Inside a delivery drone's foam cargo box a metal floor carries the load, because the foam can't.

- Cargo: a crate of 380 x 220 x 250 mm, up to 30 kg. In a climb it presses with 570 N, and in hard braking it pushes forward or back with 300 N. It must not reach the front wall or the door.
- The floor hangs from two upright side plates, 403 mm long, with their inner faces 268 mm apart. Each takes four 4 mm rivets, 20 mm above the floor's underside and 20, 141, 262 and 383 mm from the plates' front end.
- The box is 448 mm long inside, between front wall and door. The side plates' front end is 32 mm behind the front wall, and their rear end 13 mm ahead of the door.
- The crate is loaded through the rear door, so whatever stops it must be low enough to lift it over.
- Wet cargo, hosing; 200 a year.

The floor needs upturned sides for the rivets and stops at both ends, which makes it a shallow tray. I cut it from one 2 mm sheet and bend up all four sides. 5052-H32 takes the bends, with 4 mm inside radius, without cracking, and stands the wet bare.

The sides are 32 mm high and fit between the plates. Taken as a strip across the 264 mm between them, with the crate on 220 mm of it, the floor sees 570 x (264 / 4 - 220 / 8) = 22 N m on 269 mm³, or 82 MPa, well under the sheet's yield of about 190.

The end lips stand 26 mm high and 419 mm apart, which leaves the crate 39 mm of room. Their outer faces are 10 mm beyond the plates' ends, so they clear the front wall by 22 mm and the door by 3 mm. They are low enough to lift 30 kg over. A 300 N push at a lip's top edge gives about 45 MPa in its bend. The lips are 240 mm wide, narrower than the floor, so the corners stay open: nothing to weld, and water runs out.

The part in build123d (millimetres):

```python
"""Box floor. The cargo stands on it, and its end lips keep it off the door and the front wall.
The origin is the drone's: y runs to the rear, the floor's underside is at z = 70 and the side plates' front end at y = -305."""

from build123d import *

LINER_W = 272
LINER_T = 2
LINER_R = 4
LINER_Z = 70
LINER_FROM = -305
LINER_TO = 98
LINER_FLANGE, RIVET_D, LINER_LIP, LINER_LIP_W = 32, 4, 26, 240
LINER_ENDS = LINER_FROM - LINER_R - 4, LINER_TO + LINER_R + 4
LINER_RIVETS = [(LINER_FROM + 20 + n * (LINER_TO - LINER_FROM - 40) / 3, LINER_Z + 20) for n in range(4)]
BELOW = (Align.CENTER, Align.CENTER, Align.MAX)
CUT = Mode.SUBTRACT


def holes(face, points, d, deep):
    """Holes that go into the work from a plane."""
    with Locations(face):
        with Locations(*points):
            Cylinder(d / 2, deep, align=BELOW, mode=CUT)


def channel(width, floor, top, thickness, radius):
    """The section of a sheet that is bent up on both sides."""
    with BuildSketch() as section:
        with Locations((0, floor)):
            RectangleRounded(width, 3 * (top - floor), radius + thickness, align=(Align.CENTER, Align.MIN))
        with Locations((0, floor + thickness)):
            RectangleRounded(width - 2 * thickness, 4 * (top - floor), radius, align=(Align.CENTER, Align.MIN), mode=CUT)
        Rectangle(2 * width, 2 * top, mode=Mode.INTERSECT)
    return section.sketch


with BuildPart() as floor:
    section = channel(LINER_W - 2 * LINER_T, LINER_Z, LINER_Z + LINER_FLANGE, LINER_T, LINER_R)
    extrude(Plane.XZ.offset(-LINER_FROM) * section, amount=LINER_TO - LINER_FROM, dir=(0, 1, 0))
    lips = Pos(sum(LINER_ENDS) / 2, 0) * channel(LINER_ENDS[1] - LINER_ENDS[0] + 2 * LINER_T, LINER_Z, LINER_Z + LINER_LIP, LINER_T, LINER_R)
    extrude(Plane.YZ * lips, amount=LINER_LIP_W / 2, both=True)
    holes(Plane.YZ.offset(LINER_W / 2), LINER_RIVETS, RIVET_D + 0.1, LINER_W)

result = floor.part
```
